A powered tiller needs soil-cutting tines that hook to one side, 10 a machine and 400 a year. Each fits a welded holder on the rotor: a pocket 26 × 7 mm, the long side in the direction of rotation, open at 72 mm from the rotor's axis, with one M10 cross bolt at 50 mm. The rotor's surface is at 19 mm. Holders stand 48 mm apart along the rotor, so a tine should sweep well over that width. Tips must reach at least 175 mm from the axis, and the hood leaves 210 mm. At 300 rpm the motor can push 1.3 kN at one tip; a stone can raise that to 2.5 kN before a shear bolt goes. Soil wears the edges, and growers change tines in the field.

At 1.3 kN on the hook's tip, about 70 mm aside, the shank at the holder's mouth sees 230 MPa in bending and 360 MPa in twist, at most 660 MPa together. Mild steel would fold, so I cut the tine from 6 mm spring steel strip. A stone at 2.5 kN nearly doubles that and may bend the tip; one bolt then changes the tine. Soft spring steel yields at about 550 MPa or less and would fold too, so the tine must be hardened and tempered after bending, to about 42 HRC; it then yields near 1200 MPa.

The shank is 25 mm wide, 1 mm under the pocket both ways, and starts 3 mm clear of the rotor. From the knee at 85 mm the blade sweeps back 35°, so roots slide off, and widens to 31 mm to allow for wear. It ends in a 70° bend of 40 mm radius and a 45 mm tip, which reach 72 mm sideways. The tip runs at about 183 mm from the axis.

The leading edge is bevelled at 30° from knee to tip, on the outside of the hook. A 0.8 mm land remains, because a knife edge would chip on stones.

CAD program (build123d, mm):

```python
"""Right tine."""

from math import acos, atan2, cos, degrees, hypot, radians, sin, tan
from build123d import *

BOLT_HOLE = 10.5
TINE_W, TINE_T, TINE_ROOT, TINE_KNEE, TINE_SWEEP, TINE_BLADE, TINE_HOOK, TINE_BOLT, TINE_BEVEL = 25, 6, 22, 85, 35, 46, (70, 40), 50, 30
TINE_EDGE, TINE_TIP, TINE_LAND, TINE_RUN_OUT = TINE_W / 2 + 3, 45, 0.8, 25


def corners(points, bevel=False):
    """A closed wire through (x, y) or (x, y, size): the size rounds that corner, or bevels it; a size below 0 always rounds."""
    spots, ends = [Vector(*p[:2]) for p in points], []
    for k, point in enumerate(points):
        here, size = spots[k], point[2] if len(point) > 2 else 0
        back, on = (spots[k - 1] - here).normalized(), (spots[(k + 1) % len(spots)] - here).normalized()
        half = acos(max(-1, min(1, back.dot(on)))) / 2
        rounded, size = size < 0 or size and not bevel, abs(size)
        cut = size / tan(half) if rounded else size
        crown = here + (back + on).normalized() * (size / sin(half) - size) if rounded else None
        ends.append((here + back * cut, crown, here + on * cut))
    edges = []
    for (start, crown, end), following in zip(ends, ends[1:] + ends[:1]):
        if (end - start).length > 1e-6:
            edges.append(Edge.make_line(start, end) if crown is None else Edge.make_three_point_arc(start, crown, end))
        if (following[0] - end).length > 1e-6:
            edges.append(Edge.make_line(end, following[0]))
    return Wire(edges)


def outline(points, plane=Plane.XY):
    face = Face(corners(points))
    return plane * (face if face.normal_at().Z > 0 else -face)


def polar(r, angle, centre=(0, 0)):
    return centre[0] + r * cos(radians(angle)), centre[1] + r * sin(radians(angle))


def turned(point, angle, centre=(0, 0)):
    x, y = point[0] - centre[0], point[1] - centre[1]
    return (*polar(hypot(x, y), degrees(atan2(y, x)) + angle, centre), *point[2:])


def allowance(angle, radius, t):
    k = 0.38 if radius <= t else 0.43 if radius <= 3 * t else 0.5
    return radians(abs(angle)) * (radius + k * t), k


def unfolded(legs, t, start=0):
    """Flat lengths and (angle, radius) in turn give the bends as (y, angle, radius), and the end of the blank."""
    bends, y = [], start
    for leg in legs:
        if isinstance(leg, tuple):
            bends.append((y, *leg))
        y += allowance(*leg, t)[0] if isinstance(leg, tuple) else leg
    return bends, y


def folded(flat, t, bends, frame=Location()):
    """Sheet metal: the flat, t thick, bent about lines across the y of frame. A positive angle folds up."""
    flat, place, start, parts = frame.inverse() * flat, frame, -5000, []
    for y, angle, radius in [*bends, (5000, 0, 0)]:
        parts += [place * Solid.extrude(face, (0, 0, t)) for face in (flat & outline([(-5000, start), (5000, start), (5000, y), (-5000, y)])).faces()]
        if angle:
            length, height = allowance(angle, radius, t)[0], t + radius if angle > 0 else -radius
            across = (flat & outline([(-5000, y), (5000, y), (5000, y + length), (-5000, y + length)])).bounding_box()
            section = Face(Wire.make_polygon([(across.min.X, y, 0), (across.max.X, y, 0), (across.max.X, y, t), (across.min.X, y, t)]))
            parts.append(place * Solid.revolve(section, abs(angle), Axis((0, y, height), (angle, 0, 0))))
            place, start = place * Pos(0, y, height) * Rot(angle, 0, 0) * Pos(0, -y - length, -height), y + length
    return parts[0].fuse(*parts[1:]).clean()


def tine_flat(hand):
    """The shank runs out along y from the rotor's axis; the blade sweeps back toward -x, and its tip is rolled to one side."""
    blade = Pos(0, TINE_KNEE) * Rot(0, 0, TINE_SWEEP)
    bends, end = unfolded((TINE_BLADE, (hand * TINE_HOOK[0], TINE_HOOK[1]), TINE_TIP), TINE_T)
    at = lambda x, y, r=0: (*turned((x, TINE_KNEE + y), TINE_SWEEP, (0, TINE_KNEE)), r)
    w, wide = TINE_W / 2, TINE_EDGE
    knee = lambda x: (x, TINE_KNEE + (x / w * wide - x * cos(radians(TINE_SWEEP))) / sin(radians(TINE_SWEEP)), 20)
    with BuildSketch() as flat:
        add(outline([(-w, TINE_ROOT, 3), (w, TINE_ROOT, 3), knee(w), at(wide, end, 3), at(-wide, end, 18), knee(-w)]))
        with Locations((0, TINE_BOLT)):
            Circle(BOLT_HOLE / 2, mode=Mode.SUBTRACT)
    return flat.face(), TINE_T, bends, blade


hand = 1

flat, t, bends, blade = tine_flat(hand)
rise, (angle, radius) = tan(radians(TINE_BEVEL)), TINE_HOOK
level = lambda depth: depth if hand > 0 else t - depth
corners_of_cut = [(TINE_EDGE + 1, t - TINE_LAND + rise), (TINE_EDGE + 1, -1), (TINE_EDGE - (t - TINE_LAND + 1) / rise, -1)]
section = Face(Wire.make_polygon([(x, TINE_BLADE, level(depth)) for x, depth in corners_of_cut]))
hook = Axis((0, TINE_BLADE, level(t + radius)), (hand, 0, 0))
cuts = [Solid.extrude(section, (0, -TINE_BLADE - TINE_RUN_OUT, 0)), Solid.revolve(section, angle, hook), Solid.extrude(section, (0, TINE_TIP + 1, 0)).rotate(hook, angle)]
with BuildPart() as part:
    add(folded(flat, t, bends, blade))
    add([blade * cut for cut in cuts], mode=Mode.SUBTRACT)

result = part.part
```
